A hub joins the last gear wheel of a robot axis to the link that it turns, and carries the axis's main bearing. Zero is the floor of the gear case, positive toward the wheel. The taper roller bearing has a 120 mm bore and lies from −25 to 4 mm, followed by a 1 mm shim; a 120 mm oil seal sits from −42 to −30 mm. The link's centring recess is 120.2 mm across, from −46 mm to its floor at −50 mm. The wheel's recess is 136 mm across, from 10 mm to its floor at 15 mm. Both have twelve places on a 94 mm circle, 30 degrees apart from 15 degrees: dowels of 16 mm at 15, 135 and 225 degrees, M12 screws at the rest. Cables need a 65 mm way through the middle. Torque is 2.98 kNm, with peaks of 4.5 kNm; 800 a year.

One ring does four jobs here: bearing seat, seal track, centring and torque path. It is turned from thick-walled 16MnCr5 tube, which saves boring out the 65 mm cable way, then case-hardened for the seal lip and ground.

- Journal: 120.06 mm from −50 to 5 mm. It grips the bearing ring, carries the seal and enters the link's recess.
- Flange: 136.02 mm from 5 to 15 mm. Its shoulder backs the shim, and its upper half centres the wheel.
- Three reamed 16 mm holes go right through, so each dowel ties wheel, hub and link. At the peak each takes 4,500 / (3 × 0.047) = 32 kN, 159 MPa in dowel shear.
- Nine 13.5 mm holes let the M12 screws clamp the stack.

The 94 mm circle leaves 6.5 mm of wall inside a dowel hole and 5 mm outside. The uneven dowel angles allow only one way of fitting.

The part in FreeCAD (millimetres):

```python
"""Wheel hub. Carries the main bearing inside the wheel's dish; its joint with the wheel has flange sealant."""

import math
import FreeCAD as App
import Part
from FreeCAD import Vector

SEAT, LARGE_SEAT = 0.02, 0.06  # go on a bearing journal (m5; n6 from 120 across), and come off its bore (N7; P7)
CLEAR = {3: 3.4, 4: 4.5, 5: 5.5, 6: 6.6, 8: 9, 10: 11, 12: 13.5, 16: 17.5, 20: 22, 24: 26}  # ISO 273
WHEEL_DOWEL = (16, 100)


def polar(radius, angle):
    return (radius * math.cos(math.radians(angle)), radius * math.sin(math.radians(angle)))


def bolt_circle(diameter, count):
    return [polar(diameter / 2, (k + 0.5) * 360 / count) for k in range(count)]


def broken(profile):
    """A profile of (diameter, level) with the chamfers that its third numbers give."""
    points = []
    for k, (d, z, *size) in enumerate(profile):
        if not size:
            points.append((d, z))
            continue
        for other in (profile[k - 1], profile[(k + 1) % len(profile)]):
            share = size[0] / math.hypot((other[0] - d) / 2, other[1] - z)
            points.append((d + (other[0] - d) * share, z + (other[1] - z) * share))
    return points


def turned(profile):
    """A profile of (diameter, level, corner) revolved; corners are chamfers."""
    points = [Vector(d / 2, 0, z) for d, z in broken(profile)]
    half = Part.Face(Part.makePolygon(points + points[:1]))
    return half.revolve(Vector(0, 0, 0), Vector(0, 0, 1), 360)


def holes(top, to, d, at):
    return [Part.makeCylinder(d / 2, top - to, Vector(x, y, to)) for x, y in at]


MAIN_SEAT = 25
HUB_LENGTH = 50
HUB_TOP = 15
MAIN_BEARING = (120, 165, 29)
SLEEVE_SEAL = (65, 85, 10)
SHIM = (120.2, 150, 1)  # DIN 988; its thickness is picked to preload a pair of taper bearings
WHEEL_BORE = SLEEVE_SEAL[0]
WHEEL_HOLES = bolt_circle(94, 12)
WHEEL_DOWELS = [WHEEL_HOLES[k] for k in (0, 4, 7)]
WHEEL_SCREWS = [at for at in WHEEL_HOLES if at not in WHEEL_DOWELS]
SHIM_LEVEL = MAIN_BEARING[2] - MAIN_SEAT
HUB_SEAT, HUB_FLANGE, HUB_SHOULDER = MAIN_BEARING[0] + LARGE_SEAT, 136 + SEAT, SHIM_LEVEL + SHIM[2]
HUB = [(WHEEL_BORE, -HUB_LENGTH, 2), (HUB_SEAT, -HUB_LENGTH, 1), (HUB_SEAT, HUB_SHOULDER),
       (HUB_FLANGE, HUB_SHOULDER), (HUB_FLANGE, HUB_TOP, 1), (WHEEL_BORE, HUB_TOP, 3)]

dowels = holes(HUB_TOP, -HUB_LENGTH, WHEEL_DOWEL[0], WHEEL_DOWELS)
screws = holes(HUB_TOP, -HUB_LENGTH, CLEAR[12], WHEEL_SCREWS)
hub = turned(HUB).cut(dowels + screws)

result = hub
Part.show(result)
```
